- Spindle of an optical encoder, carried on a motor shaft's tail at up to 2000 r/min. Distances in mm behind the shaft's shoulder, on which it seats.
- Shaft tail: 9.98 diameter, 20 long; key 3 x 3 x 8 centred at 5.5, top 6.2 from the axis; M5 thread in its end. Screw with 15 mm washer.
- Two bearings, 17 bore, 5 wide: 6.5 to 11.5 and 13.5 to 18.5, spacer between. A 0.5 shim lies behind the second. An inverted circlip, 1 thick, holds the set at 6.5.
- Glass code disc: front face at 23.1, 1.5 thick, bore 20.3 with a flat. Ring magnet behind it, 2.5 thick, same bore. Both are glued, and must be clocked to the key within 2°.
- Fixed glass grating 0.1 in front of the disc, on a land that starts 16.5 from the axis. The encoder frame's floor ends at 20.5, with a 23.5 hole round the spindle.
- Circuit board at 29; nothing may touch it.
- Temperature swings with the motor; 3000 a year.

A glass disc is bonded to this spindle and heats with it, so the metal should grow about as glass does. Stainless 420 comes close, and it grinds well.

The hub is turned, with journal and bore cut in one chucking. The 17.01 mm journal grips both inner rings and ends at a 20 mm shoulder, 19 mm back, where the shim bears. A 30 mm flange, 2 mm thick, carries the disc. Its face is ground together with the journal, so the disc runs flat. A grinding wheel can't leave a sharp inner corner, and a 0.2 mm radius at the shim's shoulder would hold the shim about 0.1 mm off, and use up the circlip's 0.1 mm of play in its groove. So the hub has a relief 0.8 mm wide and 0.2 mm deep at both corners: at the shim's shoulder in the journal, and at the disc's seat in the flange's face, round the boss, because there the wheel grinds the face.

Behind it a 20 mm boss centres disc and magnet, with 0.15 mm a side for elastic glue and for centring the tracks. A flat 9 mm from the axis, in line with the broached keyway, clocks both. The gap alone would let a centred disc turn 2.05° each way, and more off centre, so the flats must be set parallel before the glue cures; 2° shows as 0.3 mm over the flat's 8.7 mm.

The screw's washer sinks into a 15.5 mm counterbore, 6.5 mm deep. Its floor lies 1.1 mm beyond the shaft's tip, so the screw pulls the hub against the shoulder. The hub ends at 27.6 mm, 1.4 mm short of the board.

The model, in build123d:

```python
"""Encoder hub. The encoder's spindle. Its steel grows with heat almost as the glass and the ferrite on it do.

The hub is built with z = 0 at the face that seats on the shaft's shoulder, and its rear toward -Z.
A name that starts with Z_ is a place along the motor's axis, measured from the motor's mounting face; Z_HUB is the shoulder.
"""

from build123d import *

BEARING_GRIP = 0.01  # k5
LEAD_IN = 0.5
CLIPS = {17: (1, 16.2, 1.1, 3.8, 2.3, 1.7), 30: (1.5, 28.6, 1.6, 5, 3.5, 2), 40: (1.75, 37.5, 1.85, 6, 4.4, 2.5), 48: (1.75, 45.5, 1.85, 6.7, 5, 2.5)}
STUB_D = 10
Z_HUB = -276
HUB_KEY = (3, 3, 8, 1.8, Z_HUB - 5.5, STUB_D)
KEY_HEADROOM = 0.2
Z_CUP = -294
CUP_FLOOR = 2.5
CUP_LIP = 2
ENCODER_BEARING = (17, 26, 5)  # 6803
SPACER_D = 20
SHIM_T = 0.5  # picked, 0.3 to 0.7 in steps of 0.02, by a depth gauge on grating and hub flange before the disc goes on
SHIM_AND_SPACER = 2.5  # the spacer is picked with the shim, so that the hub's circlip always finds its groove
SPACER_L = SHIM_AND_SPACER - SHIM_T
Z_CUP_SEAT = Z_CUP - CUP_FLOOR + CUP_LIP
Z_SPACER = Z_CUP_SEAT + ENCODER_BEARING[2]
Z_CUP_BOSS = Z_SPACER + SPACER_L + ENCODER_BEARING[2]
LAND_H = 4
GRATING_T = 1
DISC_GAP = 0.1
DISC_T = 1.5
RING_MAGNET_T = 2.5
HUB_D = 20
HUB_FLANGE_D = 30
HUB_FLANGE_T = 2
HUB_COUNTERBORE = 15.5
HUB_SINK = 6.5
HUB_FLAT, FLAT_RELIEF = 9, 0.2  # in line with the keyway: it clocks the disc's zero and the magnet to the rotor's poles, within 2 degrees if the flats are set parallel before the glue cures
WHEEL_RELIEF_W, WHEEL_RELIEF = 0.8, 0.2  # width and depth, where the grinding wheel runs out at the shim's shoulder and the disc's seat
Z_DISC = Z_CUP - LAND_H - GRATING_T - DISC_GAP
Z_HUB_END = Z_DISC - DISC_T - RING_MAGNET_T - LEAD_IN


def rounded_polygon(points):
    """A sketch through (x, y) corners; a third number rounds that corner."""
    with BuildSketch() as shape:
        with BuildLine():
            Polyline(*[p[:2] for p in points], close=True)
        make_face()
        for x, y, radius in (p for p in points if len(p) == 3):
            fillet(shape.vertices().sort_by_distance((x, y, 0))[0], radius)
    return shape.sketch


def half_section(points):
    """A sketch to revolve about Z, from (radius, z) corners."""
    return Plane.XZ * rounded_polygon(points)


def ring_section(bore, outside, top, length, edge=0):
    """The half section of a ring that reaches from z = top down by length, with broken edges."""
    with BuildSketch() as section:
        with Locations((bore / 2, top)):
            Rectangle((outside - bore) / 2, length, align=(Align.MIN, Align.MAX))
        if edge:
            chamfer([v for v in section.vertices() if v.X > 0], edge)
    return Plane.XZ * section.sketch


def clip_groove(size, face, way):
    """Floor diameter, rear wall and width of the groove for a circlip that lies along way from z = face."""
    _, floor, width, *_ = CLIPS[size]
    return floor, min(face, face + way * width), width


def keyway_top(key):
    """From the axis to the floor of the keyway in the hub."""
    _, height, _, depth, _, seat = key
    return seat / 2 - depth + height + KEY_HEADROOM


HUB_L, HUB_SHOULDER, HUB_DISC_SEAT = Z_HUB - Z_HUB_END, Z_CUP_SEAT - SHIM_T - Z_HUB, Z_DISC - Z_HUB
HUB_JOURNAL, HUB_GROOVE = ENCODER_BEARING[0] + BEARING_GRIP, clip_groove(ENCODER_BEARING[0], Z_CUP_BOSS - Z_HUB, 1)
HUB_REAR = [(HUB_D / 2 - LEAD_IN, -HUB_L), (HUB_D / 2, -HUB_L + LEAD_IN), (HUB_D / 2, HUB_DISC_SEAT + WHEEL_RELIEF),
            (HUB_D / 2 + WHEEL_RELIEF_W, HUB_DISC_SEAT + WHEEL_RELIEF), (HUB_D / 2 + WHEEL_RELIEF_W, HUB_DISC_SEAT),
            (HUB_FLANGE_D / 2, HUB_DISC_SEAT)]
HUB_POCKET = [(HUB_COUNTERBORE / 2, -HUB_L), (HUB_COUNTERBORE / 2, HUB_SINK - HUB_L), (STUB_D / 2, HUB_SINK - HUB_L)]
HUB_MOUTH = [(STUB_D / 2 + LEAD_IN, 0), (STUB_D / 2, -LEAD_IN)]


def hub_front(stock=0):
    """(radius, z) from the face that bears on the shaft to the rim of the disc's flange."""
    r, flange = HUB_JOURNAL / 2 + stock, HUB_DISC_SEAT + HUB_FLANGE_T
    relief_r, relief_from = r - stock - WHEEL_RELIEF, HUB_SHOULDER + WHEEL_RELIEF_W
    return [(r - LEAD_IN - stock, 0), (r, -LEAD_IN - stock), (r, relief_from), (relief_r, relief_from), (relief_r, HUB_SHOULDER),
            (SPACER_D / 2, HUB_SHOULDER), (SPACER_D / 2, flange), (HUB_FLANGE_D / 2, flange)]


floor, wall, width = HUB_GROOVE
with BuildPart() as hub:
    revolve(half_section([*HUB_MOUTH[::-1], *hub_front(), *HUB_REAR[::-1], *HUB_POCKET]), Axis.Z)
    revolve(ring_section(floor, HUB_D, wall + width, width), Axis.Z, mode=Mode.SUBTRACT)
    with BuildSketch():
        Rectangle(HUB_KEY[0], keyway_top(HUB_KEY), align=(Align.CENTER, Align.MIN))
    extrude(amount=-HUB_L, mode=Mode.SUBTRACT)
    with Locations((0, HUB_FLAT, HUB_DISC_SEAT + FLAT_RELIEF)):
        Box(HUB_FLANGE_D, HUB_D, HUB_L, align=(Align.CENTER, Align.MIN, Align.MAX), mode=Mode.SUBTRACT)

result = hub.part
```
